At the tail of an outdoor farm drone, this part joins two rails and carries three folding arms; 400 are needed a year, with no tool above 15,000 US$. From the aircraft's middle (x across, y aft, z up from arm height), the rails' inner faces stand at x ±165, with M6 screws at y 250 and 303, z ±19. Arms seat at x ±190, y 358, swept 11° aft, and at x 0, y 426, z −2, rising 8.5°, each on four M6 in a 28 mm square round a 24 mm spigot; at the side seats the square is turned 14° about the arm's axis, its top toward the nose. Rotors pull 287 N, 802 mm from the side seats and 520 mm from the end seat. A battery socket stands at z 30 (M4 at x ±70, y 296), a circuit board hangs at z 15 (M4 at x ±79, y 318 and 378), and a belly closes z −30 (M4 at x ±100, y 288 and 396). The deck also carries a cover (M4 at x ±135, y 356) and two electronics boxes (M4 at x ±14 and ±90, y 365), and a camera hangs from z −30 (M4 at x ±24, y 421). The socket's studs pass the deck in 16 mm holes at x ±24, y 296, and cables in 24 mm holes at x ±112, y 332; the rails' cable holes lie at y 298, z 0.

Each side seat takes 287 N × 0.802 m = 230 N·m, so the walls between the seats matter most. I choose A356, sand-cast because a pattern is cheap at 400 a year, treated to T6 for strength and then machined.

The casting is a box open below, 60 mm deep, with a 4.5 mm deck and 1.5° of draft. The board hangs inside from cast bosses, and the belly closes the opening. The side seats have 14 mm of metal behind them for their M6 threads. The end wall is 13 mm thick beside the end seat and tapers to 9 mm toward the corners, as it carries that arm's moment outward.

The rail walls are 12 mm thick, and ears reach forward to y 236 for the first row of screws. Two of the four screw holes at each rail have an 8 mm seat, 4 mm deep, for a spring bush that takes the shear. Ducts of 25 mm lead cables into the rails.

CAD program (CadQuery, mm):

```python
"""Tail frame, drawn turned half round about z: the brief's x and y both change sign, so the end seat lies at y -426."""

from math import cos, radians, sin, tan
import cadquery as cq

FRAME_H, FRAME_WALL, FRAME_DRAFT = 60, 4.5, 1.5
FRAME_END, FRAME_FACET_X, NOSE_INNER, TAIL_INNER = 404, 120, 236, 280
PAD_X, PAD_Y, PAD_HALF, PAD_WALL, SWEEP = 190, 358, 32, 14, radians(11)
END_PAD_Y, END_PAD_DROP, END_PAD_HALF, RISE = 426, 2, 31, radians(8.5)
CORNER_Y, CUTTER_R, LAP_WALL = 327, 10.5, 12
END_WALL, END_WALL_TAPER = (13, 9), 60  # the end wall carries its arm's moment to the side pads: thickest beside the end pad
RAIL_X = 165
LAP_Y = (250, 303)
LAP_Z = 19
DUCT_Y = 298
DUCT_D = 25
SHEAR_D = 8
SHEAR_DEPTH = 4
BOSS_D, BOSS_Z, PDB_BOSS_Z, BELLY_SCREW_X, BELLY_SCREW_IN = 13, 19, 15, 100, 8
FOLD_LEAN = radians(14)  # the side arms' pins lean forward: the rear arms fold down, then the front arms up over them
ROOT_SCREW = 14
PILOT_D = 24
TAIL_SCREW = (135, 356)
SOCKET_Y = 296
SOCKET_SCREW = 70
SOCKET_STUD = 24
STUD_HOLE = 16
PDB_Y = 348
PDB_SCREW = (79, 30)
DECK_DUCT_X = 112
DECK_DUCT_D = 24
UNIT_SCREW = 38
TAIL_UNIT_X = 52
TAIL_UNIT_Y = 365
TAIL_DUCT_Y = 332
CAMERA_SCREW = (24, 421)
SIDES = (1, -1)
CORNERS = [(1, -1), (1, 1), (-1, 1), (-1, -1)]
PITCH = {4: 0.7, 6: 1}
POINT = 0.3  # height of a drill's point, in diameters
TOP = FRAME_H / 2


def outline(points, r=0):
    """A polygon whose corners (x, y) or (x, y, radius) are rounded."""
    corners = [p[:2] for p in points]
    sketch = cq.Sketch().polygon(corners + corners[:1])
    for p in points:
        radius = p[2] if len(p) > 2 else r
        if radius:
            sketch = sketch.vertices(cq.NearestToPointSelector((p[0], p[1], 0))).fillet(radius).reset()
    return sketch


def both_sides(half):
    return [(-p[0], *p[1:]) for p in half] + half[::-1]


def drill(part, plane, points, d, depth, tap=0, tap_depth=0):
    """Cuts holes along the plane's normal, each with its drill's point; threads are plain, at the major diameter."""
    steps = [(tap / 2, 0), (tap / 2, tap_depth), (d / 2, tap_depth)] if tap else [(d / 2, 0)]
    section = [(0, 0), *steps, (d / 2, depth), (0, depth + POINT * d)]
    cutter = cq.Workplane("XZ").polyline(section).close().revolve(360, (0, 0, 0), (0, 1, 0)).val()
    return part.cut(cq.Workplane(plane).pushPoints(points).eachpoint(lambda loc: cutter.moved(loc), True))


def tapped(part, plane, points, size, depth):
    return drill(part, plane, points, round(size - PITCH[size], 2), depth + 3 * PITCH[size], size, depth)


# Bosses under the deck: for board, socket, units and cover
pdb_bosses = [(sx * PDB_SCREW[0], -PDB_Y + sy * PDB_SCREW[1]) for sx, sy in CORNERS]
deck_bosses = [
    *[(s * SOCKET_SCREW, -SOCKET_Y) for s in SIDES],
    *[(s * TAIL_SCREW[0], -TAIL_SCREW[1]) for s in SIDES],
    *[(s * TAIL_UNIT_X + k * UNIT_SCREW, -TAIL_UNIT_Y) for s, k in CORNERS],
]
frame_bosses = [(PDB_BOSS_Z, pdb_bosses), (BOSS_Z, deck_bosses)]
belly_screws = [(s * BELLY_SCREW_X, y) for s in SIDES for y in (-TAIL_INNER - BELLY_SCREW_IN, -FRAME_END + BELLY_SCREW_IN)]

# The outline has ears that reach as far along the rails as the nose's walls
nose = -END_PAD_Y - (TOP - END_PAD_DROP) * tan(RISE)
frame_plan = both_sides([
    (RAIL_X - LAP_WALL, -TAIL_INNER, CUTTER_R),
    (RAIL_X - LAP_WALL, -NOSE_INNER, 2),
    (RAIL_X, -NOSE_INNER, 2),
    (RAIL_X, -CORNER_Y, CUTTER_R),
    (PAD_X + (PAD_Y - CORNER_Y) * tan(SWEEP), -CORNER_Y, 2),
    (PAD_X - PAD_HALF * sin(SWEEP), -PAD_Y - PAD_HALF * cos(SWEEP), 3),
    (FRAME_FACET_X, -FRAME_END, 20),
    (END_PAD_HALF, -FRAME_END, CUTTER_R),
    (END_PAD_HALF, nose - 1, 0),
])


def back(y):
    return PAD_X - PAD_WALL / cos(SWEEP) + (y + PAD_Y) * tan(SWEEP)


# The room inside the frame, open below
lap = RAIL_X - LAP_WALL
y0, y1 = -CORNER_Y - END_WALL[1], -PAD_Y - PAD_HALF + END_WALL[1]
middle, end = [wall - FRAME_END for wall in END_WALL]
room_plan = both_sides([
    (lap, -TAIL_INNER - FRAME_WALL),
    (lap, y0),
    (back(y0), y0),
    (back(y1), y1),
    (FRAME_FACET_X, end),
    (END_WALL_TAPER, middle),
    (END_PAD_HALF - 8, middle),
    (END_PAD_HALF - 8, -END_PAD_Y + PAD_WALL),
])
room = (
    cq.Workplane("XY", origin=(0, 0, -TOP))
    .placeSketch(outline(room_plan, 4))
    .extrude(FRAME_H - FRAME_WALL, taper=FRAME_DRAFT)
    .faces(">Z").edges().fillet(2.2)
)
for z, points in frame_bosses:
    room = room.cut(
        cq.Workplane("XY", origin=(0, 0, z)).pushPoints(points).circle(BOSS_D / 2 - 1).extrude(12, taper=-5)
    )
belly_post = cq.Sketch().rect(BOSS_D, BOSS_D / 2 + 20).vertices().fillet(BOSS_D / 2 - 0.5).reset()
for x, y in belly_screws:
    out = 1 if y > -FRAME_END + 20 else -1
    room = room.cut(
        cq.Workplane("XY", origin=(x, y + out * (20 - BOSS_D / 2) / 2, -TOP))
        .placeSketch(belly_post)
        .extrude(FRAME_H, taper=-FRAME_DRAFT)
    )

# Planes to drill from, each facing into the frame
end_pad = cq.Plane(origin=(0, -END_PAD_Y, -END_PAD_DROP), xDir=(1, 0, 0), normal=(0, cos(RISE), -sin(RISE)))
side_pads = [
    cq.Plane(
        origin=(s * PAD_X, -PAD_Y, 0),
        xDir=(s * sin(SWEEP) * cos(FOLD_LEAN), cos(SWEEP) * cos(FOLD_LEAN), -sin(FOLD_LEAN)),
        normal=(-s * cos(SWEEP), sin(SWEEP), 0),
    )
    for s in SIDES
]
rails = [cq.Plane(origin=(s * RAIL_X, 0, 0), xDir=(0, 1, 0), normal=(-s, 0, 0)) for s in SIDES]
belly = cq.Plane(origin=(0, 0, -TOP), xDir=(1, 0, 0), normal=(0, 0, 1))
deck = cq.Plane(origin=(0, 0, TOP), xDir=(1, 0, 0), normal=(0, 0, -1))  # its y runs to the end pad

# A356-T6: solution treated, quenched and aged before it is machined
frame = cq.Workplane("XY", origin=(0, 0, -TOP)).placeSketch(outline(frame_plan)).extrude(FRAME_H)
frame = frame.cut(cq.Workplane(end_pad).rect(200, 200).extrude(-30))
frame = frame.cut(room)

for pad in (end_pad, *side_pads):
    frame = drill(frame, pad, [(0, 0)], PILOT_D, PAD_WALL + 6)
    frame = tapped(frame, pad, [(i * ROOT_SCREW, k * ROOT_SCREW) for i, k in CORNERS], 6, PAD_WALL + 5)

for rail in rails:
    frame = drill(frame, rail, [(-DUCT_Y, 0)], DUCT_D, LAP_WALL + 3)
    frame = tapped(frame, rail, [(-y, k * LAP_Z) for y in LAP_Y for k in SIDES], 6, LAP_WALL + 3)
    # Two opposite screws of the lap have shear bushes; they lie alike on both rails, seen from outside
    frame = drill(frame, rail, [(-y, k * LAP_Z) for y, k in zip(LAP_Y, SIDES)], SHEAR_D, SHEAR_DEPTH)

frame = tapped(frame, belly, [(s * CAMERA_SCREW[0], -CAMERA_SCREW[1]) for s in SIDES], 4, 8)
frame = tapped(frame, belly, belly_screws, 4, 10)

frame = drill(frame, deck, [(s * SOCKET_STUD, SOCKET_Y) for s in SIDES], STUD_HOLE, FRAME_WALL + 1)
frame = drill(frame, deck, [(s * DECK_DUCT_X, TAIL_DUCT_Y) for s in SIDES], DECK_DUCT_D, FRAME_WALL + 1)
for z, points in frame_bosses:
    frame = tapped(frame, deck, [(x, -y) for x, y in points], 4, TOP - z + 1.5)

result = frame
```
